- Link between the lower end of an exoskeleton's thigh arm and the ball socket of a thigh cuff.
- Datum: the side face of the arm's end block. Its flat is 11.6 mm wide and has an M5 thread, 9.3 mm deep.
- The socket takes a 14 mm ball, centred 24.5 mm from that face, and must be free to swivel on it.
- Load: 97 N along the stud, either way. Allow the same across it, as the cuff can twist.
- The socket snaps on and off daily; sweat and rain.
- It must be possible to tighten and change the stud from the ball's end, with a common key.
- Low mass matters.
- 1,000 a year, from a shop that turns from bar.

The case across the stud decides its foot. 97 N at 24.5 mm is 2.38 N m, and the 3.9 mm relief behind the M5 thread would see about 415 MPa if it took that alone. A 17.5 mm collar therefore seats on the block, and with the thread tightened it takes the tilting.

From the collar, 3.5 mm long, a cone runs down to an 8 mm neck, which leaves the socket room to swivel. At the neck's root the same load gives 97 × 15.5 / 50 = 30 MPa, and 1.2 mm fillets ease both its ends.

The ball's end is cut flat just wide enough for a 3 mm hexagon socket, 3 mm deep, so an ordinary key tightens the stud from outside. Thread and relief together are 8 mm long, within the hole's 9.3 mm.

Aluminium 7075 is light and strong enough for the thread. The stud is turned in one chucking from 18 mm bar, so ball, seat and thread share one axis, and anodised black against sweat.

The part in CadQuery (millimetres):

```python
"""End stud."""

import math
import cadquery as cq

STUDS = {"long": (11.5, 16, 6, 11, 1, 2.5, 5, 7),
         "short": (11, 9, 5.5, 8, 0.5, 1.2, 5, 6.2),
         "small": (9.5, 10.5, 4.6, 7.5, 1.3, 1.4, 5, 6.2),
         "cuff": (11.5, 21, 7, 15, 2.5, 5.5, 4, 9),
         "end": (14, 24.5, 8, 17.5, 3.5, 5.5, 5, 8)}
STUD_FILLET, STUD_RELIEF, STUD_KEY, STUD_KEY_DEPTH = 1.2, 1.2, 3, 3  # relief and key socket
PITCH = {2: 0.4, 2.5: 0.45, 3: 0.5, 4: 0.7, 5: 0.8}


def turned_stud(kind):
    """Turned body: the seat is z = 0, the ball points to +z."""
    ball, reach, neck, collar, collar_length, cone, size, length = STUDS[kind]
    thread_depth = 0.7 * PITCH[size]
    relief_r = size / 2 - thread_depth
    tip_r = 0.65 * STUD_KEY
    tip = reach + math.sqrt((ball / 2) ** 2 - tip_r ** 2)
    ball_start = reach - math.sqrt((ball / 2) ** 2 - (neck / 2) ** 2)
    body = (
        cq.Workplane("XZ")
        .polyline([(0, -length), (size / 2 - thread_depth, -length), (size / 2, -length + thread_depth),
                   (size / 2, -STUD_RELIEF), (relief_r, -STUD_RELIEF), (relief_r, 0), (collar / 2, 0),
                   (collar / 2, collar_length), (neck / 2, collar_length + cone), (neck / 2, ball_start)])
        .threePointArc((ball / 2, reach), (tip_r, tip))
        .lineTo(0, tip)
        .close()
        .revolve(360, (0, 0), (0, 1))
    )
    # both ends of the neck
    body = (
        body.edges("%CIRCLE")
        .filter(lambda e: abs(e.radius() - neck / 2) < 0.001)
        .fillet(STUD_FILLET)
    )
    return body, tip


kind = "end"

stud, tip = turned_stud(kind)
key = cq.Workplane("XY", origin=(0, 0, tip))
stud = stud.cut(key.polygon(6, STUD_KEY / math.cos(math.pi / 6)).extrude(-STUD_KEY_DEPTH))
stud = stud.cut(key.circle(STUD_KEY / 2 + 0.05).extrude(-(STUD_KEY_DEPTH + 1)))

result = stud
```
